At the back of a benchtop instrument a gap remains between the lower cover, whose rear wall has its inner face at y 341.5 and its top at height 247, and the hood above, which starts at about 270. A rail has to close that gap to the eye, tie the two side walls together and hold the rear of the hood, about 30 N. The gap is open to just over x ±146, where the side trim begins. The walls' inner faces are at x ±144 and have M4 nuts at y 290 and 305, height 262; the walls are 1.5 mm thick and end at y 317. The hood's bracket lies against the rail's front at y 317.5, with M4 nuts at x ±100, height 262; its screws are driven from behind. We build 200 a year.

One bent strip of 1.5 mm steel is to do all three jobs. An upright web runs to x ±145.5, 0.5 mm behind the walls' rear edges, and rises to height 282, behind the hood's lower edge. At its foot a ledge turns rearward at height 245.5 and ends 0.6 to 1 mm short of the cover's leaning wall, so along the ledge only that slit stays open and the two don't touch.

At each end an ear, 18 mm high, turns forward along the side wall and takes two M4 screws. The hood's screws pass through 5 mm holes, which leave some room to settle the hood before tightening.

Web and ledge both run on past the ears. If they stopped at x ±141, where the ears' bends begin, they would leave a hole 3 mm wide and 6 mm high under each ear, and one about 5 mm wide beside the ledge. A relief slot 1.5 mm wide above and below each ear lets it bend. At each end only these slots stay open, for 3.5 mm up to the wall, and a slit of about 1 mm beside the trim.

Strength isn't the issue: 15 N at 44 mm from each wall bends the 36 mm web with only about 2 MPa. The rail is laser-cut and bent, then powder-coated black, because it shows in the gap.

The model, in OpenSCAD:

```openscad
// Rear rail.

$fn = 96;
eps = 0.01;

FRAME_X = 144;  // inner face of the side frames
SHEET = 1.5;    // the chassis' sheet
REAR_BOSSES = [for (x = [-100, 100]) [x, 297]];
REAR_RAIL_Y = 319;
REAR_RAIL_Z = [245.5, 282];
REAR_RAIL_LEDGE = 340.5;
REAR_RAIL_SCREWS = [290, 305];
REAR_SCREW_Z = 262;
CLEAR_4 = 4.5;

x = FRAME_X - 2 * SHEET;  // the ears' bends begin at x
y = REAR_RAIL_Y - SHEET / 2;
low = REAR_RAIL_Z[0];
high = REAR_RAIL_Z[1];
reach = FRAME_X + SHEET;  // web and ledge run on behind the side frames' rear edges

function arc(c, r, from, to) =
    let (n = $fn / 4)
    [for (i = [0:n]) let (a = from + (to - from) * i / n) c + r * [cos(a), sin(a)]];

// The section of a bent strip, its outer corner at the origin and its legs
// along +x and +y, measured over the outside.
module bent(a, b, sheet = SHEET) {
    c = [2 * sheet, 2 * sheet];
    polygon(concat(
        arc(c, 2 * sheet, 180, 270),
        [[a, 0], [a, sheet]],
        arc(c, sheet, 270, 180),
        [[sheet, b], [0, b]]
    ));
}

module web_and_ledge() {
    rotate([90, 0, 90])
        linear_extrude(2 * reach, center = true)
            translate([REAR_RAIL_Y - SHEET, low])
                bent(REAR_RAIL_LEDGE - REAR_RAIL_Y + SHEET, high - low);
}

// A square flange on the web's right end, bent to the front.
module ear() {
    translate([FRAME_X, REAR_RAIL_Y, REAR_SCREW_Z])
        rotate(180)
            linear_extrude(18, center = true)
                bent(FRAME_X - x + SHEET, REAR_RAIL_Y - REAR_RAIL_SCREWS[0] + 8);
}

difference() {
    union() {
        difference() {
            web_and_ledge();
            // room for the ear, with a relief slot above and below it that runs 0.5 past its bend
            for (s = [-1, 1])
                translate([s * reach, y, REAR_SCREW_Z])
                    cube([2 * (reach - x + 0.5), 2 * SHEET, 18 + 2 * SHEET], center = true);
        }
        ear();
        mirror([1, 0, 0]) ear();
    }
    for (s = [-1, 1], u = REAR_RAIL_SCREWS)
        translate([s * (FRAME_X - SHEET / 2), u, REAR_SCREW_Z])
            rotate([0, 90, 0])
                cylinder(d = CLEAR_4, h = SHEET + 2 * eps, center = true);
    for (p = REAR_BOSSES)
        translate([p[0], y, REAR_SCREW_Z])
            rotate([90, 0, 0])
                cylinder(d = CLEAR_4 + 0.5, h = SHEET + 2 * eps, center = true);
}
```
